The nose closes the front of a flying wing's body over its camera. Pilots pull it off by hand at the field. Sizes in mm from the body's datum: y ahead, z up.
- Joint: a flat face through y = 180 at z = 0, its top leaning forward 26.5 degrees. The body there is about 131 wide and 94 high.
- Four steel catches lie in that face at the skin (the top one 1.2 below it): top, bottom and both sides (z = -11). Each is 11 wide and reaches 11 inward.
- Four lips stand 6 out of the face. Their outer sides lie at z = 24.7, z = -36.2 and, at z = -11, 49 either side of centre.
- Two belly grips cross the joint and end at y = 181.
- The camera's 14 mm lens, on z = -5, ends at y = 310. It must be level with the tip and get cooling air.
- The nose must also clear the body's cradle (66 wide, z = -35 to 0, to y = 205), the tray with the battery's stop (47 wide, z = -30.4 to 5 with its screws, to y = 252.5), and the camera mount (underside at z = -25, 31 wide at its front end, y = 283). On the mount stand a recorder (34 wide, up to z = 0, to y = 265.5) and the camera (19 high, 28 wide over its screws, y = 281 to 295).
- Wet grass and nose-first landings.
- Our presses fill nothing under 3 mm.
- 5,000 a year.

It must be light, take knocks and come off without tools. I steam-mould it from bead foam, parted at the slanted joint. Everything inside opens toward that joint, so one core forms it, all but the magnets' pockets.

The wall is about 4.4 mm at the joint and grows toward the front, where the ground strikes. The upper corners of the room inside thin it, though, to 3.2 mm at y = 283. The room's share of height there is 0.70, as 0.72 would leave 2.6 mm, too little for the presses. Four ribs, 11 mm wide, stand at top, bottom and sides. They carry pockets for 6 x 3 mm magnets, centred 7 mm in from the catches' outer edges so that each magnet lies wholly on its catch. These pockets can't be moulded: with draft, 6.5 wide at the mouth, they would leave (11 - 6.5) / 2 = 2.2 mm of foam on each side in the top and bottom ribs and about 1.5 mm outside the side ones, where the presses need 3. They also lean 26.5 degrees off the core's draw and would hook it by over 1 mm. So the core leaves them out, and they are milled 6.1 wide and 3 deep, square to the joint, after moulding. The foam outside the side ones is still about 1.5 mm thick, but the glued magnets back it. The ribs' inner ends meet the lips, which locate the nose sideways; the magnets only have to hold it on.

The lens hole is 20 mm at its narrowest and flares outward. That leaves 3 mm round the 14 mm lens for air. The tips of the two grips are moulded on, so the grips run across the joint unbroken.

CAD program (build123d, mm):

```python
"""Nose."""

import math
from bisect import bisect
from functools import cache
from build123d import *

POD = [(-200, 30, 25, 28, 3.4), (-160, 36, 32, 36, 2.8), (-110, 44, 41, 46, 2.3), (-40, 50, 47, 55, 2.0),
       (60, 53, 50, 57, 2.0), (150, 57, 45, 53, 2.2), (220, 57, 39, 50, 2.5), (320, 57, 35, 45, 2.3)]
NOSE_START, NOSE_TIP, NOSE_DROOP, NOSE_FULLNESS = 185, 312, 5, 2.3
TAIL_ROUND = -174
TAIL_TIP = -195
BLEND, LEAD_FILLET, TRAIL_FILLET = 1.25, 0.55, 0.085  # how far the wing root flares into the pod
JOINT_Y, JOINT_LEAN = 180, 26.5  # the slanted face between pod and nose
GRIP_AT, GRIP_SIZE, GRIP_CANT = (33, 181, -41), (126, 21, 28), 33  # sizes of blisters: length, width, height
WING = [(0, 190, -95, 28, 0), (115, 138, -95, 25, 0), (170, 113, -98, 23, 0), (245, 79, -110, 21, 0), (380, 18, -144, 17.5, 0),
        (515, -43, -179, 14, 0), (548, -58, -187, 13, 0), (570, -73, -193, 12, 0), (586, -93, -198, 10, 0.5),
        (597, -119, -202, 7.5, 2), (603, -148, -206, 5, 4), (606.5, -185, -210, 2, 6)]
ROOT_X = 115
EDGE_R = 1.5  # trailing edges are 3 thick, the least that foam fills
CAMBER, REFLEX_AT = 0.45, 0.88  # reflexed aerofoil
CRADLE_TO = 205
ROOM = [(145, 1, 1), (CRADLE_TO + 3, 0.985, 0.98), (266, 0.7, 0.85), (283, 0.5, 0.7), (298, 0.35, 0.43)]  # room in the nose: y, share of its width and height; its upper corners leave a wall of 3.2 at 283
ROOM_SECTION = [(33, -36.5), (42, -26), (51.5, -6), (51.5, 12), (38, 25.5)]
LENS_HOLE, LENS_FLARE = 20, 25  # cooling air enters round the lens, which stands flush with the tip
NOSE_WALL, NOSE_RIB = 4, 11  # four ribs carry the magnets and meet the pod's lips
CATCH_SIDE_Z = -11
MAGNET_D, MAGNET_H, MAGNET_IN = 6, 3, 7
CAMERA_Z = -NOSE_DROOP


def table(rows, at):
    """The columns of a table at one station, on curves that never overshoot its rows."""
    k = min(max(bisect([row[0] for row in rows], at) - 1, 0), len(rows) - 2)
    step = rows[k + 1][0] - rows[k][0]
    t = min(max((at - rows[k][0]) / step, 0), 1)

    def slope(i, col):
        sides = (min(max(j, 0), len(rows) - 2) for j in (i - 1, i))
        p, q = ((rows[j + 1][col] - rows[j][col]) / (rows[j + 1][0] - rows[j][0]) for j in sides)
        return 2 * p * q / (p + q) if p * q > 0 else 0

    return [(1 - t) ** 2 * ((1 + 2 * t) * rows[k][col] + t * step * slope(k, col))
            + t * t * ((3 - 2 * t) * rows[k + 1][col] + (t - 1) * step * slope(k + 1, col)) for col in range(1, len(rows[0]))]


def aerofoil(y, lead, trail, thick, edge=EDGE_R):
    """Square of the half thickness at y: thickest at a third of the chord, with round edges."""
    s = (lead - y) / (lead - trail)
    return max(1.69 * thick ** 2 * s * (1 - s) ** 2 + edge ** 2 * math.tanh(2 * (y - trail) / edge) * math.tanh(2 * (lead - y) / edge), 0)


@cache
def wing_row(x):
    return table(WING, abs(x))


def skin(x, y, end=NOSE_TIP):
    """Square of the half height over (x, y), negative outside the outline, and the share by which the top is fuller than the underside."""
    lead, trail, thick, rise = wing_row(x)
    out = max(y - lead, trail - y)
    wing = aerofoil(y, lead, trail, thick, EDGE_R + rise / 15) if out < 0 else -out * (2 * EDGE_R + out * (LEAD_FILLET if y >= lead else TRAIL_FILLET))
    camber = CAMBER * (REFLEX_AT - min(max((lead - y) / (lead - trail), 0), 1))
    if abs(x) >= ROOT_X:
        return wing, camber
    half, top, belly, full = table(POD, y)
    across, size = abs(x) / half, ((top + belly) / 2) ** 2
    ends = max((y - NOSE_START) / (NOSE_TIP - NOSE_START), 0) ** NOSE_FULLNESS + max((TAIL_ROUND - y) / (TAIL_ROUND - TAIL_TIP), 0) ** 3 + max((y - end) / 15, 0) ** 3
    pod = size * ((1 - across ** full if across < 1 else -full * math.log(across)) - ends)
    mix = max(1 - abs(pod - wing) / (BLEND * size), 0)
    share = 1 - mix ** 2 / 2 if pod > wing else mix ** 2 / 2
    return max(pod, wing) + BLEND * size * mix ** 3 / 6, share * (top - belly) / (top + belly) + (1 - share) * camber


def height(x, y, side, end=NOSE_TIP):
    """Z of the top (side 1) or the underside (side -1)."""
    square, camber = skin(x, y, end)
    return math.sqrt(max(square, 0)) * (side + camber) + wing_row(x)[3]


def last(inside, start, stop):
    """Where a way from start to stop leaves the skin."""
    for _ in range(30):
        middle = (start + stop) / 2
        start, stop = (middle, stop) if inside(middle) else (start, middle)
    return start


def on_skin(start, way):
    """The point at which a ray from inside the pod meets the skin."""
    def inside(r):
        x, y, z = Vector(start) + Vector(way) * r
        z += NOSE_DROOP * max((y - NOSE_START) / (NOSE_TIP - NOSE_START), 0) ** 2
        return height(x, y, -1) < z < height(x, y, 1)
    return Vector(start) + Vector(way) * last(inside, 0, 90)


def nose_loft(count=16, wall=0):
    """Rings that start just behind the slanted joint and stand upright at the tip; with a wall, the inside."""
    rings = []
    for k in range(count):
        share = math.sin(math.radians(5.6 * k - 2.8))
        lean = math.radians(JOINT_LEAN * (1 - share))
        centre = (0, JOINT_Y + (NOSE_TIP - JOINT_Y) * share, -NOSE_DROOP * share ** 2)
        ways = [Vector(math.sin(a), -math.cos(a) * math.sin(lean), -math.cos(a) * math.cos(lean)) for a in (math.radians(7.5 * i) for i in range(48))]
        points = [on_skin(centre, way) - way * (wall * (1.1 + 0.6 * share ** 3)) for way in ways]
        rings.append(Wire([Edge.make_spline(points, periodic=True, parameters=list(range(49)))]))
    return Solid.make_loft(rings)


def blister(length, width, high, peak=0.5):
    """An oval or teardrop from the origin aft, fullest at that share of its length."""
    power = 0.5 * (1 - peak) / peak
    shares = [(1 - math.cos(math.pi * k / 14)) / 2 for k in range(15)]
    with BuildPart() as drop:
        with BuildSketch(Plane.YZ):
            with BuildLine():
                side = Spline([(-length * s, width / 2 * (s / peak) ** 0.5 * ((1 - s) / (1 - peak)) ** power) for s in shares])
                Line(side @ 1, side @ 0)
            make_face()
        revolve(axis=Axis.Y)
    return drop.part.transform_geometry(Matrix([[1, 0, 0, 0], [0, 1, 0, 0], [0, 0, 2 * high / width, 0], [0, 0, 0, 1]]))


def plan(half, radius=0, grow=0):
    """A symmetric outline from the corners of its right half."""
    corners = [*half, *((-x, y) for x, y in reversed(half))]
    with BuildSketch() as outline:
        Polygon(*(corners if half[0][1] < half[-1][1] else corners[::-1]), align=None)
        if grow:
            offset(amount=grow, kind=Kind.INTERSECTION)
        if radius:
            fillet(outline.vertices(), radius)
    return outline.sketch.face()


def between(*faces):
    return Solid.make_loft([face.outer_wire() for face in faces], ruled=True)


def across(y):
    """The section plane at y, seen from behind."""
    return Plane.XZ.offset(-y)


def flip(v):
    return Vector(-v.X, v.Y, v.Z)


def both(place):
    """A place on the right side and its twin on the left, for pieces that are symmetric about their own XZ plane."""
    p = Plane(place)
    return [place, Location(Plane(flip(p.origin), flip(p.x_dir), flip(p.z_dir)))]


def pair(*shapes):
    return [*shapes, *(shape.mirror(Plane.YZ) for shape in shapes)]


JOINT = Plane((0, JOINT_Y, 0), (1, 0, 0), (0, math.cos(math.radians(JOINT_LEAN)), -math.sin(math.radians(JOINT_LEAN))))


def nose_catch(start, way, inset):
    return Location(Plane(on_skin(start, way) - way * inset, way, JOINT.z_dir))


SIDE_CATCH = nose_catch(JOINT.origin + JOINT.y_dir * (CATCH_SIDE_Z / JOINT.y_dir.Z), JOINT.x_dir, 0)
NOSE_CATCHES = [nose_catch(JOINT.origin, -JOINT.y_dir, 1.2), nose_catch(JOINT.origin, JOINT.y_dir, 0), *both(SIDE_CATCH)]
ON_CATCH = Pos(-MAGNET_IN, 0, 0)


def grips():
    return pair(Pos(GRIP_AT) * Rot(0, -GRIP_CANT, 0) * blister(*GRIP_SIZE, 0.46))


def nose_cutters():
    """The room inside the nose, formed by its core, and the pockets for its magnets, milled square to the joint after moulding."""
    room = between(*(across(y) * plan([(x * wide, CAMERA_Z + (z - CAMERA_Z) * high) for x, z in ROOM_SECTION], 6) for y, wide, high in ROOM))
    seats = [place * ON_CATCH * Solid.make_cylinder(MAGNET_D / 2 + 0.05, MAGNET_H + 0.5, Plane.XY.offset(-0.5)) for place in NOSE_CATCHES]
    with BuildPart() as hollow:
        add(nose_loft(11, NOSE_WALL))
        with Locations((0, JOINT_Y, CATCH_SIDE_Z)):
            Box(NOSE_RIB, NOSE_TIP, NOSE_TIP, mode=Mode.SUBTRACT)
            Box(NOSE_TIP, NOSE_TIP, NOSE_RIB, mode=Mode.SUBTRACT)
    return [room, *hollow.solids(), *seats]


def lens_hole():
    return Solid.make_cone(LENS_HOLE / 2, LENS_FLARE / 2, NOSE_TIP - ROOM[-1][0] + 2, Plane((0, ROOM[-1][0] - 1, CAMERA_Z), z_dir=(0, 1, 0)))


with BuildPart() as nose:
    add(nose_loft())
    add(grips())  # their tips
    split(bisect_by=JOINT, keep=Keep.TOP)
    add([*nose_cutters(), lens_hole()], mode=Mode.SUBTRACT)

result = nose.part
```
